- Underside covering of a drone's left wing. Stations are mm aft of the nose tip; y is from the centreline.
- Leading edge: 882 at y 105 to 1,349 at y 941. Trailing edge: 1,825 to 1,740. The wing is 66 mm thick at the root and 30 mm at the tip, and alike above and below.
- It ends at the body's rounded belly (y 70 to 90, least under the thickest part of the wing) and at an 18.6 mm thick tip fin centred on y 941.
- Flap and aileron fill y 119 to 912, behind a hinge line at 1,748 (y 105) that sweeps forward 5°.
- Inside: six ribs, a spar and spanwise strips.
- Two servos stand out through it, at 1,552 / 164 and 1,512 / 624, in line with the sweep. Their flanges are 54.5 x 19 mm. Each is screwed to a 76 x 44 mm plywood plate, which is bonded to the inside of the skin round the opening.
- Air load about 1.3 kPa at 6 g; sun at 40 °C.
- 150 a year.

The ribs, spar and strips carry most of the wing's bending. The skin holds the shape, passes the air load to them and resists twist. That allows a thin wall: 1.2 mm of ABS weighs about 0.65 kg here, and 2 mm would add 0.4 kg.

Vacuum forming suits the shape, which is shallow, at most about 33 mm deep, and open toward the seam. The sheet is formed with a margin, and a router then trims the outline. It leaves 0.5 mm to body and fin, so that paint and tolerances don't make the edges fight.

The edge behind runs 1 mm ahead of the hinge line, from y 113.5 to 917.5, which keeps 5.5 mm free at the outer ends of flap and aileron. Its inner corners are rounded to 6.5 mm. Each servo opening is 62 x 28 mm with 5 mm corners and clears the flange by about 4 mm all round. The skin is bonded at 40 °C so that it lies taut up to there; the higher heat of full sun is to be tested.

CAD program (FreeCAD, mm):

```python
"""Port lower skin, lying upside down: its outside is up, and its seam with the upper skin is at z = 0.
X is the station aft of the nose tip, and y runs outboard. Turned over like this, it has the plan of a starboard skin."""

import math
import FreeCAD as App
import Part
from FreeCAD import Vector

BOND, SEAM = 0.1, 0.18  # bond lines: at large, and between two formed skins
HULL = [(8, 12, 12, 12, 2, 2), (20, 20, 19, 19, 2, 2), (50, 37, 34, 32, 2, 2.1), (100, 58, 53, 49, 2, 2.2), (170, 80, 72, 67, 2.1, 2.3),
        (270, 99, 87, 81, 2.2, 2.4), (370, 105, 92, 85, 2.3, 2.4), (460, 105, 92, 85, 2.3, 2.4), (700, 105, 92, 87, 2.3, 2.6), (860, 105, 92, 97, 2.3, 3.2),
        (990, 105, 92, 111, 2.3, 3.7), (1160, 105, 92, 117, 2.3, 3.8), (1320, 105, 92, 117, 2.3, 3.8), (1735, 105, 92, 107, 2.3, 3.8), (1790, 102, 89, 104, 2.3, 3.7),
        (1835, 94, 80, 101, 2.3, 3.5)]
BELLY_DRAFT = 2.6
WING_Z, INCIDENCE = -78, 1.2
ROOT_Y, TIP_Y = 105, 941
WING_ROOT, WING_TIP = (882, 1825, 66), (1349, 1740, 30)  # leading edge, trailing edge, thickness
SKIN = 1.2
WING_EDGE = SKIN + BOND  # half thickness of the trailing edge
FILLET_SPAN, FILLET_RISE, FILLET_LEAD = 80, 22, 6  # root fillet
SKIN_SPAN, ROOT_GAP, TRAIL_TRIM, TRIM_RUN_OUT = (60, TIP_Y + 6), 0.5, 1, 14  # before it is trimmed to fuselage and fin
CUT_OUT_R, POCKET_R = 6.5, 5
JOINER_X = 1280
WING_HINGE_LINE = (1748, ROOT_Y, 5)
HINGE_GAP = 1
CUT_OUT_GAP = 5.5
FLAP_SPAN = (119, 514)
AILERON_SPAN = (517, 912)
FLAP_HORN_Y, AILERON_HORN_Y, WING_ROD_REACH = 155, 615, 180
FIN = [(-57, 1441, 1705, 5), (-51, 1430, 1712, 10), (-40, 1412, 1719, 13), (0, 1351, 1739, 16), (16, 1362, 1746, 16), (44, 1400, 1759, 15),
       (238, 1657, 1854, 9), (249, 1673, 1856, 7), (255, 1684, 1851, 4)]
SERVO_OFFSET = 10
SERVO_PLATE = (76, 44)
SKIN_POCKET = (62, 28)
ARM = 26
X, Y, Z = Vector(1, 0, 0), Vector(0, 1, 0), Vector(0, 0, 1)


def steps(a, b, count, power=1):
    return [a + (b - a) * (k / count) ** power for k in range(count + 1)]


def between(a, b, f):
    return tuple(u + (v - u) * f for u, v in zip(a, b))


def corners(size):
    return [(i * size[0] / 2, j * size[1] / 2) for i in (-1, 1) for j in (-1, 1)]


def root_of(f, low, high):
    """Where f changes its sign."""
    sign = f(low) > 0
    for _ in range(30):
        middle = (low + high) / 2
        low, high = (middle, high) if (f(middle) > 0) == sign else (low, middle)
    return low


def eased(rows, x):
    """The row at x, on curves through the given rows that never overshoot them."""
    k = max(0, min(sum(row[0] <= x for row in rows) - 1, len(rows) - 2))

    def rate(i, j):
        return (rows[i + 1][j] - rows[i][j]) / (rows[i + 1][0] - rows[i][0])

    def slope(i, j):
        if i in (0, len(rows) - 1):
            return rate(min(i, len(rows) - 2), j)
        p, q = rate(i - 1, j), rate(i, j)
        return 2 * p * q / (p + q) if p * q > 0 else 0

    h = rows[k + 1][0] - rows[k][0]
    t = (x - rows[k][0]) / h
    return [(1 + 2 * t) * (1 - t) ** 2 * rows[k][j] + t * (1 - t) ** 2 * h * slope(k, j) + t * t * (3 - 2 * t) * rows[k + 1][j] + t * t * (t - 1) * h * slope(k + 1, j)
            for j in range(1, len(rows[0]))]


def normal(surface, u, v):
    return (surface(u + 1e-4, v) - surface(u - 1e-4, v)).cross(surface(u, v + 0.05) - surface(u, v - 0.05)).normalize()


def inset(surface, u, v, depth, axis):
    """The point that lies depth under a surface, in the same section across axis."""
    out = normal(surface, u, v)
    flat = out - axis * out.dot(axis)
    return surface(u, v) - flat * (depth / flat.Length ** 2)


def curve(points):
    spline = Part.BSplineCurve()
    spline.interpolate(Points=points, Parameters=[float(k) for k in range(len(points))])
    return spline.toShape()


def band(outer, inner):
    """A wall's section between two curves."""
    return Part.Wire([curve(outer), Part.makeLine(outer[-1], inner[-1]), curve(inner[::-1]), Part.makeLine(inner[0], outer[0])])


def rounded(a, b, c, radius):
    """Start, middle and end of the arc that rounds the corner b between a and c."""
    u, v = (a - b).normalize(), (c - b).normalize()
    half = u.getAngle(v) / 2
    reach = radius / math.tan(half)
    return b + u * reach, b + (u + v).normalize() * (radius / math.sin(half) - radius), b + v * reach


def hull_half_width(x, z):
    half, top, depth, n_top, n_bottom = eased(HULL, x)
    n, high = (n_top, top) if z >= 0 else (n_bottom, depth)
    return (half + min(z, 0) * math.tan(math.radians(BELLY_DRAFT))) * max(1 - abs(z / high) ** n, 0) ** (1 / n)


def naca(u):
    """Half thickness of a section 1 thick, at the fraction u of its chord."""
    return 5 * (0.2969 * math.sqrt(u) - 0.126 * u - 0.3516 * u ** 2 + 0.2843 * u ** 3 - 0.1036 * u ** 4)


def foil(section, s, edge):
    """Station and height at s, the signed root of the chord fraction."""
    lead, trail, thick = section
    return lead + (trail - lead) * s * s, math.copysign(thick * naca(s * s) + edge * s * s, s)


def foil_height(section, x, edge):
    return foil(section, math.sqrt(max((x - section[0]) / (section[1] - section[0]), 0)), edge)[1]


def foil_point(section_at, s, span, depth, edge):
    def surface(u, at):
        x, z = foil(section_at(at), u, edge)
        return Vector(x, at, z)
    return inset(surface, s, span, depth, Y)


def foil_arc(section_at, span, depth, edge):
    """Points from the leading to the trailing edge, depth under the upper surface."""
    return [foil_point(section_at, s, span, depth, edge) for s in steps(0, 1, 24, 1.25)]


def wing_section(y, upper=False):
    lead, trail, thick = between(WING_ROOT, WING_TIP, (y - ROOT_Y) / (TIP_Y - ROOT_Y))
    fillet = max(1 - (y - ROOT_Y) / FILLET_SPAN, 0) ** 2.5
    return lead - FILLET_LEAD * fillet, trail, thick + 2 * FILLET_RISE * fillet * upper


def wing_height(x, y):
    return foil_height(wing_section(y), x, WING_EDGE)


def wing_arc(y, upper, depth):
    return foil_arc(lambda at: wing_section(at, upper), y, depth, WING_EDGE)


PANEL_Y = ROOT_Y + FILLET_SPAN


def wing_loft(section):
    """The root fillet and the straight-tapered panel, from a section for each y."""
    panel = Part.makeLoft([section(PANEL_Y), section(SKIN_SPAN[1])], True, True)
    return Part.makeLoft([section(y) for y in steps(SKIN_SPAN[0], PANEL_Y, 14)], True, False, False, 8).fuse(panel)


def fin_section(z):
    k = max(0, min(sum(row[0] <= z for row in FIN) - 1, len(FIN) - 2))
    return between(FIN[k][1:], FIN[k + 1][1:], (z - FIN[k][0]) / (FIN[k + 1][0] - FIN[k][0]))


def hinge_x(line, y):
    return line[0] - (y - line[1]) * math.tan(math.radians(line[2]))


def on_hinge(line, y):
    """A place on a hinge line: its x aft, its y along the line to starboard."""
    return App.Placement(Vector(hinge_x(line, y), y, 0), App.Rotation(Z, line[2]))


WING = App.Placement(Vector(0, 0, WING_Z), App.Rotation(Y, INCIDENCE), Vector(JOINER_X, 0, 0))


def root_line(upper):
    """Where a wing skin meets the fuselage, in plan. The belly widens upward, so the skin's higher face decides."""
    def edge(s, y):
        return foil_point(lambda at: wing_section(at, upper), s, y, 0 if upper else SKIN, WING_EDGE)

    def clear(s, y):
        p = edge(s, y)
        p = WING.multVec(Vector(p.x, y, p.z if upper else -p.z))
        return y - ROOT_GAP - hull_half_width(p.x, p.z)

    spans = [(s, root_of(lambda y: clear(s, y), SKIN_SPAN[0], ROOT_Y + 5)) for s in map(math.sin, steps(0.005, math.pi / 2 - 0.035, 36))]
    return [Vector(edge(s, y).x, y, 0) for s, y in spans]


def tip_line(upper):
    """Where a wing skin meets the fin, in plan."""
    stations = [foil(WING_TIP, s, 0)[0] - TRAIL_TRIM * s for s in steps(1, 0.06, 12)]
    return [Vector(x, TIP_Y - ROOT_GAP - SKIN - max(foil_height(fin_section(z), x + 2, 0) for z in (0, (1 if upper else -1) * wing_height(x, TIP_Y))), 0)
            for x in stations]


def skin_cut_out():
    """The corners of the cut-out for flap and aileron, from the root outward."""
    ends = FLAP_SPAN[0] - CUT_OUT_GAP, AILERON_SPAN[1] + CUT_OUT_GAP
    return [Vector(wing_section(ends[0])[1] - TRAIL_TRIM, ends[0], 0),
            *(Vector(hinge_x(WING_HINGE_LINE, y) - HINGE_GAP, y, 0) for y in ends),
            Vector(wing_section(ends[1])[1] - TRAIL_TRIM, ends[1], 0)]


def wing_servo(horn_y):
    """The middle of a wing servo's plate, on the inside of the lower skin."""
    hinge = on_hinge(WING_HINGE_LINE, horn_y)
    feet = [hinge.multVec(Vector(x - WING_ROD_REACH - SERVO_OFFSET, y + ARM, 0)) for x, y in corners(SERVO_PLATE)]
    a, b, c, d = feet = [p - Z * (wing_height(p.x, p.y) - SKIN - BOND) for p in feet]
    up = (d - a).cross(b - c).normalize()
    centre = (a + b + c + d) * 0.25
    return centre + up * max((p - centre).dot(up) for p in feet)


def skin_plan(upper):
    """The trimmed outline of a starboard skin, with room ahead of the leading edge."""
    root, tip, (a, b, c, d) = root_line(upper), tip_line(upper), skin_cut_out()
    ahead = [tip[-1] - X * (2 * TRIM_RUN_OUT), root[0] + (root[0] - root[1]).normalize() * TRIM_RUN_OUT]
    inboard, outboard = rounded(a, b, c, CUT_OUT_R), rounded(b, c, d, CUT_OUT_R)
    return Part.Face(Part.Wire([
        curve(root),
        Part.makeLine(root[-1], a),
        Part.makeLine(a, inboard[0]),
        Part.Arc(*inboard).toShape(),
        Part.makeLine(inboard[2], outboard[0]),
        Part.Arc(*outboard).toShape(),
        Part.makeLine(outboard[2], d),
        Part.makeLine(d, tip[0]),
        curve(tip),
        Part.makeLine(tip[-1], ahead[0]),
        Part.makeLine(ahead[0], ahead[1]),
        Part.makeLine(ahead[1], root[0]),
    ]))


def skin_pockets():
    """The middles of the servos' openings in a starboard lower skin, in plan."""
    middles = [wing_servo(y) for y in (FLAP_HORN_Y, AILERON_HORN_Y)]
    return [App.Placement(Vector(p.x, p.y, 0), App.Rotation(Z, WING_HINGE_LINE[2])) for p in middles]


upper = False
mirrored = False

skin = wing_loft(lambda y: band(wing_arc(y, upper, 0), wing_arc(y, upper, SKIN)))
skin = skin.common(skin_plan(upper).translated(Z * (SEAM / 2)).extrude(Z * (2 * ROOT_Y)))
if not upper:
    for place in skin_pockets():
        pocket = Part.makeBox(*SKIN_POCKET, ROOT_Y, Vector(-SKIN_POCKET[0] / 2, -SKIN_POCKET[1] / 2, 0))
        pocket = pocket.makeFillet(POCKET_R, [e for e in pocket.Edges if e.BoundBox.ZLength > ROOT_Y / 2])
        pocket.Placement = place
        skin = skin.cut(pocket)
if mirrored:
    skin = skin.mirror(Vector(0, 0, 0), Y)

result = skin
Part.show(result)
```
